On a robot's base this block ends the turn of axis 1. It swings a hanging pin on the turning frame, and in a crash it slides and crushes a tube.
- Datum: the middle of the floor of a trough, 46 mm wide radially and 268 long.
- An M6 thread in the floor, 10 mm toward the axis, takes a screw that must shear in a crash.
- A tube 30 mm across and 105 long lies on each side, 19 mm above the floor, nearly reaching the trough's end.
- The pin is 44 mm wide and 20 thick. It pivots 116 mm above the floor, reaches 72 mm down, and hangs 0 to 22 mm outward of the trough's centreline.
- Swung 40°, the pin must lie flat on the block.
- The frame passes 72 mm above the floor.
- Crash force about 60 kN; 1,200 a year.

The 60 kN reaches the block through the end of a tube. Steel S355 in 40 mm plate takes that, and leaves 3 mm of play on each side of the trough so that the block can slide. It is flame-cut to its outline, then bored and drilled.

The block is 68 mm wide at the foot and 62 high, 10 mm below the passing frame. Its top is 22 mm wide, and both flanks below it slope at 40° from the vertical. The knee under each slope swings the pin, and at the end the pin's side lies flat on the slope instead of on an edge.

Each side has a socket 29.9 mm across and 6 deep, which grips a tube and keeps it square. The sockets' floors stand 56 mm apart, so the tubes end 1 mm short of the trough's ends. One 6.6 mm hole runs down through the block for the M6 screw, which alone holds it down.

The part in CadQuery (millimetres):

```python
"""Stop lug. Built flat as it is cut from the plate: x along the trough, y up, z toward the axis.

The middle of the trough's floor, the brief's datum, is at (0, 134, 20).
"""

import math
import cadquery as cq

LEAD = 0.5  # lead-in chamfer
SHRINK = 0.05  # interference of a hub that goes on hot; the tubes' sockets get twice as much
CLEAR = {3: 3.4, 4: 4.5, 5: 5.5, 6: 6.6, 8: 9, 10: 11, 12: 13.5, 16: 18}
STOP_X = 278
STOP_SWING = 40
STOP_LUG_Z, STOP_KNEE_Z, STOP_LUG_TOP = 196, 184, 22  # the lug's knee swings the pin, and the slope above lies flat on it at the end
LUG_X, LUG_T, LUG_HALF, LUG_SHOULDER_Z = -STOP_X, 40, 34, 172
TROUGH_Z = 134
SHEAR_SCREW = (LUG_X + 10, 0, TROUGH_Z)
CRUSH_D = 30
CRUSH_SUNK = 6
CRUSH_Z = 153

knee = STOP_LUG_TOP / 2 + (STOP_LUG_Z - STOP_KNEE_Z) * math.tan(math.radians(STOP_SWING))
half = [(LUG_HALF, TROUGH_Z), (LUG_HALF, LUG_SHOULDER_Z), (knee, LUG_SHOULDER_Z), (knee, STOP_KNEE_Z), (STOP_LUG_TOP / 2, STOP_LUG_Z)]

lug = (
    cq.Workplane("XY")
    .polyline(half + [(-x, y) for x, y in half[::-1]])
    .close()
    .extrude(LUG_T)
)
lug = lug.edges("|Z").edges("not(<X or >X)").fillet(3)
lug = lug.edges("|Z").edges("<X or >X").fillet(2)

for side, s in ((">X", 1), ("<X", -1)):
    lug = (
        lug.faces(side)
        .workplane(origin=(s * LUG_HALF, CRUSH_Z, LUG_T / 2))
        .hole(CRUSH_D - 2 * SHRINK, CRUSH_SUNK)
    )
    lug = lug.faces(side).edges("%CIRCLE").chamfer(LEAD)

lug = (
    lug.faces(">Y")
    .workplane(origin=(0, STOP_LUG_Z, LUG_T / 2 + SHEAR_SCREW[0] - LUG_X))
    .hole(CLEAR[6])
)

result = lug
```
